- Catches a falling foil capsule, holds it while oxygen flushes the chamber, then lets it drop into a furnace tube.
- Capsule: up to 8 mm across, 10 mm high, 0.1 g. It arrives through a 14 mm hole on the drop axis and leaves through a 24 mm hole in the floor, which narrows to 20 mm, and a 13 mm quartz tube, both on the same axis. The tube's mouth lies 7 mm below the floor and is a funnel 18.6 mm wide.
- Chamber, from the drop axis and its floor: a slot 18.5 mm wide with round ends, from 9 mm left to 22.5 mm right, 29 mm high.
- A 6 mm rod enters from the right, 16 mm above the floor; an M3 stud stands 4.5 mm out of its end. It pulls 12 mm to the right and a spring returns it; the pull starts at only 3 N.
- Conditions: dry oxygen, and radiation from a furnace at 1,050 °C below. The pull is magnetic, so the part must not disturb it.
- 150 pieces a year.

A wedge does both jobs: its slope and the chamber's left wall form a hopper, and drawing it back opens the floor. I saw it from 18 mm ground bar at 45°, so the round side needs no machining and fits the slot's round end with 0.25 mm at each side.

The slope crosses the axis at 19 mm height and runs from 10 to 28 mm, just under the 29 mm ceiling. The capsule slides to the wall and stays there. After 12 mm of travel there are 12 mm between wall and jaw, enough for an 8 mm capsule. At the wall it lies up to 2.5 mm outside the tube's bore, and the tube's funnel brings it in. When shut, the 18 mm base covers the 13 mm tube and screens the capsule from the furnace.

303 stainless is hardly magnetic and stands warm oxygen. The piece weighs about 39 g, so its friction takes little of the 3 N. A blind M3 thread for the rod lies 15.7 mm up, which keeps the base 0.3 mm off the floor.

CAD program (OpenSCAD, mm):

```openscad
// Jaw. A round wedge: its slope and the chamber's wall make the hopper.

$fn = 96;

PITCH = 0.5;  // ISO metric thread, M3

JAW_D = 18;
JAW_H = 19;
ROD_Z = 16;

eps = 0.01;

// A blind thread, drilled three pitches deeper; it goes down from the origin.
module tap(d, depth) {
    core = d - PITCH;
    deep = depth + 3 * PITCH;
    rotate_extrude()
        polygon([
            [0, eps],
            [d / 2, eps],
            [d / 2, -depth],
            [core / 2, -depth],
            [core / 2, -deep],
            [0, -deep - 0.3 * core]
        ]);
}

// Everything above the 45 degree slope, which crosses the axis at JAW_H.
module above_slope() {
    rotate([90, 0, 0])
        linear_extrude(height = 2 * JAW_D, center = true)
            polygon([
                [-JAW_D, JAW_H - JAW_D],
                [JAW_D, JAW_H + JAW_D],
                [JAW_D, 2 * JAW_H + 1],
                [-JAW_D, 2 * JAW_H + 1]
            ]);
}

module jaw() {
    difference() {
        cylinder(d = JAW_D, h = 2 * JAW_H);
        above_slope();
        translate([JAW_D / 2, 0, ROD_Z - 0.3])
            rotate([0, 90, 0])
                tap(3, 5.5);
    }
}

jaw();
```
